We need 1,500 sliding jaws a year, each carrying a customer's finger. Datum: centre of the finger face; x points outward, depths down. The gripper's axis lies at x = -31 closed and -41 open.
- Finger: M6 screws at x = ±8, 10 deep; cross key 5 wide, 2.5 high, at x = 0.
- Guide, in aluminium, with sizes before hard anodising: slot 12 wide, out to 47.5 from the axis, floor at 22, or 21.5 within 34 of the axis; side grooves 21 wide overall, from 11.5 to 16.
- Drive: a lever's round end, 7.96 across and 9.9 thick, centred at x = -11, depth 18.5 to 19.5, tip up to 16.1. It pushes outward with 410 N, inward with 308 N.
- On the axis: a fixed cover, 33 mm across, from 3 to 5. No chips may fall in beside it.
- Under it: a 23 mm collar, topped by a 10 mm hexagon 5 high, rises from 28 to 14 as the jaw opens.
- Around the axis: two more such jaws, 120° apart, open and close together with this one.

Load at the finger: 223 N at 14 mm up or 132 N at 70 mm.

A long finger tries to tip the jaw, so guided length matters most. The finger face is 28 mm long, and a low nose adds 8 mm toward the axis. Fully open, about 27 mm of the wings is then still in the grooves. Without the nose it would be about 19 mm.

A thinner tongue runs on for 5 mm, 0.2 mm under the fixed cover. Open, it still reaches 2.5 mm beneath the cover's edge, and 0.8 mm at its corners, so no gap appears for chips. Closed, it ends 4 mm from the axis, 1.5 mm clear of the other jaws' tongues.

The jaw is milled from 42CrMo4, hardened below its threads, and ground where it guides or locates. The stem is 11.94 mm wide and the wings 4.44 mm thick. Round reliefs at the wing roots give the wheel somewhere to run out. The foot stays at least 0.5 mm above the slot's floor, so the wings carry the load.

The lever works in a notch 8 mm wide and 5.5 mm deep, whose roof clears its tip by 0.6 mm.

The part in CadQuery (millimetres):

```python
"""Jaw. Origin: the middle of the cross groove, level with the pads; +x points outward."""

import math
import cadquery as cq

JAW_STROKE = 10
EDGE = 0.5  # lead-in of the finger threads
SMALL_EDGE = 0.3
POINT = 140  # drill point
PITCH = {3: 0.5, 5: 0.8, 6: 1, 8: 1.25}  # ISO metric coarse
SLOT_W = 12
WAY_H = 4.5
WAY_DOWN = 8.5
CAP_T = 2
JAW_L, JAW_H, JAW_PROUD, JAW_CLOSED = 28, 21, 3, 31  # closed: radius of the cross groove
WING_W = 20
GUIDE_PLAY = 0.06  # before the guide is anodised
NOSE_L, NOSE_LEAD = 8, 0.5  # lengthens the guide; lead-in of stem and wings
TONGUE_L, TONGUE_DOWN = 5, 10.5  # runs on from the nose, over the collar, and is still under the dust cover when the jaw is open
TONGUE_GAP = 0.2  # under the dust cover, whose edge wipes chips off nose and tongue
KEY_W, KEY_DEPTH, JAW_FILLET = 5, 3, 0.5  # cross groove that locates the finger; radius of the jaw's inside corners
FINGER_PITCH, FINGER_M = 16, 6
FINGER_THREAD = 10
PAD_EDGE = 0.4
ROOT_D, ROOT_DEPTH = 1.5, 0.5  # round grinding relief in the wings' roots
NOTCH_DEPTH = 5.5  # takes the lever
PIVOT_R = 25
KNUCKLE_D = 8
STEM_W = SLOT_W - GUIDE_PLAY
WING_T = WAY_H - GUIDE_PLAY
WING_TOP = -(JAW_PROUD + WAY_DOWN + GUIDE_PLAY / 2)
WING_LOW = WING_TOP - WING_T
WING_ROOTS = [(STEM_W / 2, WING_TOP, 45), (-STEM_W / 2, WING_TOP, 135), (-STEM_W / 2, WING_LOW, 225), (STEM_W / 2, WING_LOW, 315)]  # y, z, way out
NOSE_X = -JAW_L / 2 - NOSE_L
TONGUE_X = NOSE_X - TONGUE_L
NOSE_DOWN = JAW_PROUD + CAP_T + TONGUE_GAP
NOTCH_X = PIVOT_R - JAW_STROKE / 2 - JAW_CLOSED


def point_length(d):
    return d / 2 / math.tan(math.radians(POINT / 2))


def drilled_depth(m, thread):
    """A blind tapped hole is drilled two pitches deeper than its thread."""
    return thread + 2 * PITCH[m]


def hole_form(mouth, steps):
    """The room of a hole that runs down from z = 0: a 90 degree lead-in, then steps of (diameter, depth)."""
    outline, z = [(0, 0), (mouth / 2, 0)], (steps[0][0] - mouth) / 2
    for d, depth in steps:
        outline += [(d / 2, z), (d / 2, -depth)]
        z = -depth
    outline.append((0, z - point_length(steps[-1][0])))
    return cq.Workplane("XZ").polyline(outline).close().revolve(360, (0, 0), (0, 1))


def tapped(m, thread):
    return hole_form(m + 2 * EDGE, [(m, thread), (m - PITCH[m], drilled_depth(m, thread))])


finger_hole = tapped(FINGER_M, FINGER_THREAD)

jaw = (
    cq.Workplane("XY")
    .box(JAW_L + NOSE_L, WING_W, WING_T, centered=(False, True, False))
    .translate((NOSE_X, 0, WING_LOW))
    .faces("<X")
    .edges()
    .chamfer(NOSE_LEAD)  # lead-in all round the wings' front
)

for front, down in ((TONGUE_X, -WING_TOP), (NOSE_X, JAW_H)):  # the stem, which is longer above the wings
    stem = (
        cq.Workplane("XY")
        .box(JAW_L / 2 - front, STEM_W, down, centered=(False, True, False))
        .edges("|Z and <X")
        .chamfer(NOSE_LEAD)
        .translate((front, 0, -down))
    )
    jaw = jaw.union(stem)

for x, z, length, height in (  # cross groove, steps over the nose and under the tongue, lever notch
    (0, 0, KEY_W, 2 * KEY_DEPTH),
    (TONGUE_X, 0, 2 * (NOSE_L + TONGUE_L), 2 * NOSE_DOWN),
    (TONGUE_X, -JAW_H, 2 * TONGUE_L, 2 * (JAW_H - TONGUE_DOWN)),
    (NOTCH_X, -JAW_H, KNUCKLE_D, 2 * NOTCH_DEPTH),
):
    room = cq.Workplane("XY").box(length, 2 * WING_W, height).edges("|Y").fillet(JAW_FILLET)
    jaw = jaw.cut(room.translate((x, 0, z)))

jaw = jaw.edges(">Z").chamfer(PAD_EDGE)
jaw = (
    jaw.edges("<Z and |Y")
    .filter(lambda e: abs(e.Center().x - NOTCH_X) < KNUCKLE_D / 2 + 0.1)
    .chamfer(SMALL_EDGE)
)

for y, z, angle in WING_ROOTS:  # grinding reliefs
    out = ROOT_D - ROOT_DEPTH  # from the root to the middle of the slot
    relief = (
        cq.Workplane("YZ", origin=(-JAW_L, 0, 0))
        .center(y + out * math.cos(math.radians(angle)), z + out * math.sin(math.radians(angle)))
        .slot2D(2 * ROOT_D, ROOT_D, angle)
        .extrude(2 * JAW_L)
    )
    jaw = jaw.cut(relief)

for x in (-FINGER_PITCH / 2, FINGER_PITCH / 2):
    jaw = jaw.cut(finger_hole.translate((x, 0, 0)))

result = jaw
```
